A tilting robot column straddles its pedestal. Its two outer covers leave an arched opening at the back, through which one could reach the cables inside. Line that opening.

Origin at the tilt axis, x back, z up the column. The opening is 122 mm wide, with its crown at z 3 and 48 mm corner radii. The covers' outside there is roughly an arc of 197 mm radius about x −3, z 112. The pedestal, 112 mm wide, passes through the opening as the column tilts, from 10° back to 92° forward; its drum has a radius of 85 mm about the axis, and below the drum its back flares out, with a 25 mm blend between them. The column's side plates, 12 mm thick, have inner faces at y ±78 and 3.4 mm holes at (x, z) 88, −33 and 112, −8. No load but a careless hand. 20 a year.

The liner is a curved wall with lugs at odd heights, so I print it in PA12 and paint it like the covers.

It is an arch 2.6 mm thick that lines the opening's edge: 121.2 mm wide outside and 116 mm inside, which leaves the pedestal 2 mm at each straight side. The crown's underside is at z 0. Its rear edge is trimmed to the covers' outer surface and ends flush with them. Towards the axis it stops at a radius of 88 mm, 3 mm clear of the drum through the whole tilt.

With the column 10° back, the pedestal's flare would come within about 0.1 mm of a plain front edge in both rounded corners, and would scrape there. So that edge has a rebate on the inside, 1.5 mm deep and 4 mm long, which leaves a gap of about 1.4 mm and a lip 1.1 mm thick. An arch exactly as large as the opening would have no room for paint and the scatter of printing: its outside is 0.4 mm smaller all round.

Four lugs, 9 mm across, reach out to the side plates and hold the wall between them, two on each side so that it can't turn. Each has a 2.3 mm hole, 10 mm deep, for a 2.9 mm tapping screw driven through the plate from outside. A hand's push needs no metal inserts.

CAD program (FreeCAD, mm):

```python
"""Heel liner. The wall of the arch in the heel's back, on four lugs between the cheeks."""

import math
import FreeCAD as App
import Part
from FreeCAD import Vector

Y = Vector(0, 1, 0)

PILOT_HOLE = 2.3  # for 2.9 mm tapping screws in plastic
WALL = 3  # printed covers
SEAM_GAP = 0.4  # to the covers' opening, for paint and the scatter of printing
DRUM_R = 85
LOWER = (57, 194, 113)
CROWN_R = 270
BACK_R = 20
SEAM_Z = 110
THROAT_R = 25
NOTCH_HALF = 58
NOTCH_TOP = 0
LINER_SCREWS = [(88, -33), (112, -8)]
EDGE_REBATE = (1.5, 4)  # depth and length, inside the front edge: clears the pedestal's flare with the column 10 degrees back
CHEEK_Y = 78


def at_y(y, points):
    return [Vector(x, y, z) for x, z in points]


def arc_about(centre, start, end):
    """The shorter arc about centre from start to end."""
    middle = (start - centre) + (end - centre)
    middle = centre + middle * ((start - centre).Length / middle.Length)
    return Part.Arc(start, middle, end).toShape()


def heel_body():
    """The left half of the heel and a little more: the drum's cheek, which sweeps back and up into the column."""
    front, back, half = LOWER
    corner_y = half - BACK_R
    corner_x = math.sqrt((CROWN_R - BACK_R) ** 2 - corner_y**2) + back - CROWN_R
    rows = [(y, back - CROWN_R + math.sqrt(CROWN_R**2 - y * y), 0) for y in (-12, 8, 28, 46, 62, 76, 87, 95)]
    for a in (22, 38, 54, 70, 84):
        a = math.radians(a)
        rows.append((corner_y + BACK_R * math.sin(a), corner_x + BACK_R * math.cos(a), (BACK_R - 4) * (1 - math.cos(a))))
    sections, top = [], SEAM_Z + 2
    throat = Vector(front - THROAT_R, 0, math.sqrt((DRUM_R + THROAT_R) ** 2 - (front - THROAT_R) ** 2))
    for y, rear, edge in rows:
        drum = DRUM_R - edge
        sweep = (rear**2 + top**2 - drum**2) / (2 * (rear - drum))
        centre = Vector(rear - sweep, 0, top)
        low = centre * (-drum / centre.Length)
        high = throat * (drum / throat.Length)
        a, b, c = Vector(rear, 0, top), Vector(front + edge, 0, throat.z), Vector(front + edge, 0, top)
        edges = [
            arc_about(centre, a, low),
            Part.Arc(low, Vector(-drum, 0, 0), high).toShape(),
            arc_about(throat, b, high),
            Part.LineSegment(b, c).toShape(),
            Part.LineSegment(c, a).toShape(),
        ]
        sections.append(Part.Wire(edges).translated(Vector(0, -y, 0)))
    return Part.makeLoft(sections, True, False, False, 8)


def heel_notch(grow=0.0):
    """The arch in the back of the heel that clears the pedestal."""
    half, top, r = NOTCH_HALF + grow, NOTCH_TOP + grow, 45 + grow
    bottom = top - 2 * DRUM_R
    inset = r * (1 - math.sqrt(0.5))
    a, b, c = Vector(0, -half, bottom), Vector(0, -half, top - r), Vector(0, -half + r, top)
    d, e, f = Vector(0, half - r, top), Vector(0, half, top - r), Vector(0, half, bottom)
    arch = [
        Part.LineSegment(a, b),
        Part.Arc(b, Vector(0, -half + inset, top - inset), c),
        Part.LineSegment(c, d),
        Part.Arc(d, Vector(0, half - inset, top - inset), e),
        Part.LineSegment(e, f),
        Part.LineSegment(f, a),
    ]
    return Part.Face(Part.Wire([line.toShape() for line in arch])).extrude(Vector(300, 0, 0))


def drum(r):
    return Part.makeCylinder(r, 2 * DRUM_R, Vector(0, DRUM_R, 0), -Y)


screws = at_y(-CHEEK_Y, LINER_SCREWS)
liner = heel_notch(WALL - SEAM_GAP)
liner = liner.fuse([Part.makeCylinder(9 / 2, CHEEK_Y / 2, point, Y) for point in screws])
liner = liner.cut([Part.makeCylinder(PILOT_HOLE / 2, 10, point, Y) for point in screws])
liner = liner.cut(heel_notch())
liner = liner.cut(heel_notch(EDGE_REBATE[0]).common(drum(DRUM_R + 3 + EDGE_REBATE[1])))
front = LOWER[0] + 8
liner = liner.common(Part.makeBox(300 - front, 200, 400, Vector(front, -200, -200)))
liner = liner.common(heel_body())
liner = liner.cut(drum(DRUM_R + 3))
liner = liner.fuse(liner.mirror(Vector(0, 0, 0), Y)).removeSplitter()

result = liner
Part.show(result)
```
